Part of the upper surface of a model aircraft's left wing, as seen from ahead (the pilot's right), between pod and tail boom. Offsets run left from the centreline, stations aft, heights from the wing's flat underside, in mm.

- Front skin: ends on half chord, from station 726.0 at offset 24 to 742.5 at 413. The seam is 0.2 wide.
- Inner end: offset 24.
- Boom sleeve: a 25.4 tube along offset 413, axis at height 18; leave 0.4.
- Flap bay: offsets 102 to 357, open aft from station 810.25.
- Trailing edge: station 878 plus 0.0057 per mm of offset, 1.4 thick.
- Shape: 10.3, 8.9 and 7% of chord high at 50, 60 and 70%, then straight to the trailing edge, plus 1.4. Chord: 306 less 0.073 per mm of offset.
- Supports: ribs at 70, 99, 212 and 359, end pieces at 34 and 395, strips under the seam and along the flap bay.
- Air load: 330 Pa at 3 g.
- Painted outdoors; 40 a year.

The surface bends gently in one direction, so a flat sheet can follow it. I take 0.6 mm birch plywood, laser-cut and then bent hot over a form, which puts little strain on the glue.

The widest bay between ribs is 145 mm. A strip across it sees 0.00033 x 145² / 8 = 0.87 N mm per mm of width, and 0.87 / 0.06 = 15 MPa, without help from the curve. The sheet can therefore be this thin.

The outline stops 0.1 mm behind the half-chord line. Beside the boom sleeve its edge follows the tube: the tube stands further out of the wing towards the rear, so the edge moves from offset 406 to 400.

Behind station 810.25 only two legs go on to the trailing edge, one on each side of the flap bay. They keep the wing's shape closed at both ends of the flap.

CAD program (CadQuery, mm):

```python
"""Left inner rear skin, as seen from ahead. It is drawn on the right and then mirrored, so in the result X is minus the offset;
Y is the station and Z the height."""

import math
import cadquery as cq

BOND = 0.1  # glue line
HALF_SPAN = 1392.5
ROOT_LE, TIP_LE = 572, 682
ROOT_CHORD, TIP_CHORD = 306, 204
WING_Z = 310
EDGE_T = 1.4  # thickness of every trailing edge
AIRFOIL = ((20, -0.45), (15, -0.4), (10, -0.15), (5, 0.35), (2.5, 0.85), (1, 1.5), (0, 2.9), (1, 4.7), (2.5, 6), (5, 7.5),
           (10, 9.3), (15, 10.4), (20, 11.1), (30, 11.5), (40, 11.2), (50, 10.3), (60, 8.9), (70, 7))
TAIL_SLOPE = AIRFOIL[-1][1] / (100 - AIRFOIL[-1][0])
SKIN = 0.6
CORE = SKIN + BOND  # what carries a skin lies this far under the outer face
SKIN_JOINT = 50
SKIN_ROOT = 24
SPAR_D = 25.4
HINGE_GAP = 1.5
FLAP_X = 102
FLAP_Y = 811
FLAP_L = 255
BOOM_X = 413
BOOM_Z = 328
SLEEVE_D = SPAR_D


def smooth(rows, at):
    """The row at a station, on cubics that pass through the given rows and never overshoot them."""
    rates = [[(v - u) / (b[0] - a[0]) for u, v in zip(a, b)] for a, b in zip(rows, rows[1:])]
    slopes = [rates[0], *([2 * p * q / (p + q) if p * q > 0 else 0 for p, q in zip(a, b)] for a, b in zip(rates, rates[1:])), rates[-1]]
    k = min(max(sum(row[0] <= at for row in rows) - 1, 0), len(rows) - 2)
    step = rows[k + 1][0] - rows[k][0]
    t = (at - rows[k][0]) / step
    return [(1 + 2 * t) * (1 - t) ** 2 * a + t * (1 - t) ** 2 * step * p + t * t * (3 - 2 * t) * b + t * t * (t - 1) * step * q
            for a, b, p, q in zip(rows[k], rows[k + 1], slopes[k], slopes[k + 1])][1:]


def chord(x):
    return ROOT_CHORD + (TIP_CHORD - ROOT_CHORD) * abs(x) / HALF_SPAN


def station(x, percent):
    return ROOT_LE + (TIP_LE - ROOT_LE) * abs(x) / HALF_SPAN + chord(x) * percent / 100


AIRFOIL_RUN = [0.0]
for a, b in zip(AIRFOIL, AIRFOIL[1:]):
    AIRFOIL_RUN.append(AIRFOIL_RUN[-1] + math.dist(a, b))
AIRFOIL_ENDS = (cq.Vector(0, -1, 0), cq.Vector(0, 1, -TAIL_SLOPE).normalized())
AIRFOIL_LINE = cq.Edge.makeSpline([cq.Vector(0, *p) for p in AIRFOIL], tangents=AIRFOIL_ENDS, parameters=AIRFOIL_RUN, scale=False)
AIRFOIL_WAYS = [AIRFOIL_LINE.tangentAt(run, mode="parameter") for run in AIRFOIL_RUN]
AIRFOIL_TOP = [(p.y, p.z) for p in AIRFOIL_LINE.positions([k / 400 for k in range(401)]) if p.z > AIRFOIL[7][1]]
AIRFOIL_TOP += [(85, 15 * TAIL_SLOPE), (100, 0)]


def wing_top(x, y, inset=0.0):
    """Height of the upper face, or of a face that far under it."""
    percent = (y - station(x, 0)) / chord(x) * 100
    low, high, further = (smooth(AIRFOIL_TOP, percent + d)[0] for d in (-0.05, 0, 0.05))
    return EDGE_T + high * chord(x) / 100 - inset * math.hypot(1, (further - low) / 0.1)


def wing_section(x, inset):
    """The airfoil at an offset. It runs on past the trailing edge and below the flat underside, where outlines trim it."""
    size, past = chord(x) / 100, 3
    points = [cq.Vector(x, station(x, u) + inset * d.z, EDGE_T + h * size - inset * d.y) for (u, h), d in zip(AIRFOIL, AIRFOIL_WAYS)]
    curve = cq.Edge.makeSpline(points, tangents=[d * size for d in AIRFOIL_ENDS], parameters=AIRFOIL_RUN, scale=False)
    end = points[-1] + cq.Vector(0, 1, -TAIL_SLOPE) * (station(x, 100) + past + inset - points[-1].y)
    corners = (points[-1], end, cq.Vector(x, end.y, -6 - inset), cq.Vector(x, points[0].y, -6 - inset), points[0])
    return cq.Wire.assembleEdges([curve, *(cq.Edge.makeLine(a, b) for a, b in zip(corners, corners[1:]))])


def wing_body(inset, *offsets):
    return cq.Solid.makeLoft([wing_section(x, inset) for x in offsets], True)


SLEEVE_Z = BOOM_Z - WING_Z


def hinge_cut():
    """Corners of the flap's cut-out, from the trailing edge inboard to the trailing edge outboard."""
    start, end, front = FLAP_X, FLAP_X + FLAP_L, FLAP_Y - HINGE_GAP / 2
    return [(start, station(start, 100)), (start, front), (end, front), (end, station(end, 100))]


def sleeve_edge(start, end):
    """Where the upper skin stops inboard of the boom sleeve."""
    stations = [start + (end - start) * k / 5 for k in range(6)]
    return [(BOOM_X - math.sqrt((SLEEVE_D / 2 + 0.4) ** 2 - max(wing_top(BOOM_X, y + 2, CORE) - SLEEVE_Z, 0) ** 2), y) for y in stations]


SKIN_SEAM_Y = station(BOOM_X, SKIN_JOINT)


def rear_skin_outline():
    """The skin behind the joint, inboard of the boom sleeve."""
    edge = sleeve_edge(SKIN_SEAM_Y, FLAP_Y)
    return [(SKIN_ROOT, station(SKIN_ROOT, SKIN_JOINT) + BOND), (edge[0][0], station(edge[0][0], SKIN_JOINT) + BOND), *edge[1:],
            (edge[-1][0], station(edge[-1][0], 100)), *hinge_cut()[::-1], (SKIN_ROOT, station(SKIN_ROOT, 100))]


def upper_skin(outline):
    return (
        cq.Workplane("XY")
        .polyline(outline)
        .close()
        .extrude(50)
        .intersect(cq.Workplane(obj=wing_body(0, 0, HALF_SPAN + 5)))
        .cut(cq.Workplane(obj=wing_body(SKIN, -1, HALF_SPAN + 6)))
    )


def make_right_inner_rear_skin():
    return upper_skin(rear_skin_outline())


part = make_right_inner_rear_skin()

result = part.mirror("YZ")
```
